This punch presses the jacket clamp of an 8P plug onto the cable in a hand crimper. Take the datum on the plug's centre line, at the height of the drive pin with the tool closed; y is up, away from the plug, and x points to the hand.

The 3.9 mm drive pin swings on an arc: closed it stands at x = +0.6 mm, open at x = −2.5 mm and 3.6 mm higher. The punch itself must move straight. Its guide is 7.74 × 2.24 mm at y = −13.2 mm, opens slightly with draft up to −7.1 mm, then measures 9.7 × 2.4 mm up to its top at −6.2 mm. Closed, the tip must reach y = −16.5 mm. Above the guide there is 2.2 mm of room in thickness, and a neighbouring punch begins at x = +7.3 mm.

A jam puts up to 540 N on it. Make 50,000 a year.

The pin moves 3.1 mm sideways while the punch must not, so the punch has a cross slot. At 7.6 × 4 mm, centred at x = −1.1 mm, it lets the 3.9 mm pin run from −2.95 to +0.75 mm, a little more than the arc needs at each end.

The part is flat, so it is blanked from 2 mm C45, slot included, then hardened to 48 HRC because the pin rubs in the slot. The pin touches the slot's flat flank along a line 2 mm long, so in a jam the pressure peaks at 0.418 × √(540 × 210,000 / (2 × 1.95)) = 2,250 MPa. At 48 HRC the steel yields at about 1,400 MPa, and under a line contact it starts to give at 1.67 times that, about 2,300 MPa: it just holds, where soft C45 would be dented. Tumbling and blackening finish it.

The 7.5 mm neck fills the guide with 0.24 mm of play at its narrow end, enough for blanked and hardened edges. The head is 12.8 mm wide, which leaves 1.5 mm beside the slot's nearer end and stays clear of the next punch. Its shoulders stop 0.3 mm above the guide, so the tip alone presses. The tip's corners are rounded to 1 mm, to squeeze the clamp and not cut it.

The model, in OpenSCAD:

```openscad
// 8P punch.

$fn = 96;

PLAY = 0.1;  // comes off the pins
PIN_D = 4;
PIN_Y = 14.2;
SLOT = 7.6;
SLOT_X = -1.1;
SLOT_Y = PLAY / 2;  // the pin lies on the slot's loaded flank
PUNCH_T = 2;
SHOULDER = 8.3;
JACKET_TIP = -2.3;
JACKET_W = 7.5;
eps = 0.01;

// A punch, from its pin's height: the head's half width and top, and the tip and shoulders when closed.
module outline(neck, head, top, tip, tip_r, corner = 2.5, shoulder = SHOULDER, throat = 1) {
    shoulder_r = 1;
    shoulder_y = shoulder - PIN_Y;
    tip_y = tip - PIN_Y;

    offset(r = -throat) offset(delta = throat) {
        // neck
        hull() {
            for (way = [1, -1])
                translate([way * (neck / 2 - tip_r), tip_y + tip_r]) circle(r = tip_r);
            translate([-neck / 2, shoulder_y]) square([neck, shoulder_r]);
        }
        // head
        hull()
            for (way = [1, -1]) {
                translate([way * (head - shoulder_r), shoulder_y + shoulder_r]) circle(r = shoulder_r);
                translate([way * (head - corner), top - corner]) circle(r = corner);
            }
    }
}

module slot(length, d, t) {
    hull()
        for (way = [1, -1])
            translate([way * (length - d) / 2, 0, 0]) cylinder(d = d, h = t);
}

difference() {
    linear_extrude(PUNCH_T)
        outline(JACKET_W, 6.4, 5.1, JACKET_TIP, 1);
    translate([SLOT_X, SLOT_Y, -eps])
        slot(SLOT, PIN_D, PUNCH_T + 2 * eps);
}
```
